When a dock empties a robot vacuum's dust container, air must not leak in between the container and the channel beside it. Design the seal for that gap. Heights are from the floor that the container stands on; widths from the channel's centre line.

- Channel mouth: 18 mm wide, open from 4 to 32 mm. Its side walls and its roof are 2 mm thick.
- The container's flat wall stands 2.2 mm in front of the mouth.
- On that wall hangs a rubber flap, 17 mm wide, from 4.5 to 31 mm, which must swing out through the seal into the channel.
- The surrounding cut-out in the body is 27 mm wide.
- The user lifts the container straight up and puts it back every few weeks; the seal should come out with it.
- Dust and some damp. 300,000 a year.

A flat frame of soft closed-cell foam fits this gap, since it follows small errors of both faces and asks for little force when the container is pushed down. It is 3 mm thick and squeezed to 2.2, about a quarter. Open-cell foam would still let air through at that squeeze, and would soak up the damp.

The window is 18 mm wide and runs from 4 to 31.6 mm, so the flap has at least 0.5 mm free at its sides and below and can swing through. The frame is 3 mm wide all round, which covers the 2 mm walls of the mouth with a margin for a container that sits slightly to one side. At 24 mm overall it stays clear of the cut-out.

It is glued to the container, so it leaves with it and can be wiped or replaced. The shape is a plain ring with rounded corners, die cut from sheet in one stroke.

The model, in FreeCAD:

```python
"""Flap gasket. Squeezed to 2.2 on the dust channel's mouth.

Drawn lying flat: y is the height, and the floor that the container stands on is at y = 28. The face at z = 0 is glued to the container.
"""

import FreeCAD as App
import Part
from FreeCAD import Vector

DUST_W = 18
DUST_Z = (32, 60)


def rect(x0, x1, y0, y1, r, height):
    """A block on z = 0 with its upright edges rounded."""
    block = Part.makeBox(x1 - x0, y1 - y0, height, Vector(x0, y0, 0))
    return block.makeFillet(r, [e for e in block.Edges if e.BoundBox.ZLength > height / 2])


def window(grow):
    return rect(-DUST_W / 2 - grow, DUST_W / 2 + grow, DUST_Z[0] - grow, DUST_Z[1] - 0.4 + grow, 1 + grow / 2, 3)


gasket = window(3).cut(window(0))

result = gasket
Part.show(result)
```
